A 9 kg mower climbs wet lawns on two driven wheels, and these tyres are its only grip.

- Wheel: glass-filled polypropylene. Its seat has radius 87.6 at the inner edge and 87.3 at the outer edge, 31 mm away; the rim's flat outer face runs inward from there.
- Ground radius 101.5 mm, which sets the axle height.
- Peak torque 5 N m, rated 2.5 N m, both ways.
- Radial load 132 N on a kerb.
- It must not creep on the rim or hold mud, and must not scar the turf when the mower turns on the spot.
- Sun, rain, frost and grass sap.
- Two per mower, 40,000 a year.

TPE is moulded straight over the wheel. A polypropylene-compatible grade bonds to the rim, so the tyre can't creep and needs no glue or bead. A 1 mm lip laps the rim's outer face and covers the edge of the joint.

The tread band is about 4.4 mm thick. Eighteen straight lugs stand 9.5 mm above it to reach the 101.5 mm radius. The gaps between their tips are 32 mm, wide enough for mud to fall out. On paving the wheel drops only 101.5 x (1 - cos 10°) = 1.5 mm between lugs.

Each lug tapers from about 4.5 mm at its root to 3.3 mm. If one lug takes the whole rated push of 2.5 / 0.1015 = 25 N at its tip, its root sees about 2.4 MPa. It bends and recovers. The 5 N m peak doubles this to 49 N and about 4.8 MPa, close to the strength of the softest grades, so the TPE must be a firm one, about 80 Shore A, with a tensile strength of at least 8 MPa.

The lugs lose a little height toward the outer side and end in a rounded shoulder, which is kinder to turf in a turn. They run straight across, so the tyre leaves the tool along the axle.

The part in CadQuery (millimetres):

```python
"""Tyre."""

import cadquery as cq

WHEEL_D = 203
TYRE_WIDE = 32
AXLE_Z = WHEEL_D / 2
TREAD_R = 92
RIM_R = 87.6
LUGS = 18

RIM_TOP = TYRE_WIDE - 1

tyre = (
    cq.Workplane("XZ")
    .polyline([
        (RIM_R, 0),
        (TREAD_R, 0),
        (TREAD_R - 0.5, TYRE_WIDE),
        (RIM_R - 3, TYRE_WIDE),
        (RIM_R - 3, RIM_TOP),
        (RIM_R - 0.3, RIM_TOP),
    ])
    .close()
    .revolve(360, (0, 0, 0), (0, 1, 0))
    .faces(">Z")
    .edges(cq.selectors.RadiusNthSelector(-1))
    .fillet(2)
)

side = [(TREAD_R - 2, 0), (AXLE_Z, 0), (AXLE_Z - 0.6, TYRE_WIDE - 2.5), (TREAD_R - 2, TYRE_WIDE - 1)]
plan = [(TREAD_R - 3, -2.5), (AXLE_Z + 1, -1.6), (AXLE_Z + 1, 1.6), (TREAD_R - 3, 2.5)]
lug = (
    cq.Workplane("XZ", origin=(0, 4, 0))
    .polyline(side)
    .close()
    .extrude(8)
    .edges("|Y")
    .edges(">>X[-2]")
    .fillet(4)
    .intersect(cq.Workplane("XY").polyline(plan).close().extrude(TYRE_WIDE, taper=0.6))
)
for k in range(LUGS):
    tyre = tyre.union(lug.rotate((0, 0, 0), (0, 0, 1), 360 * k / LUGS))

result = tyre
```
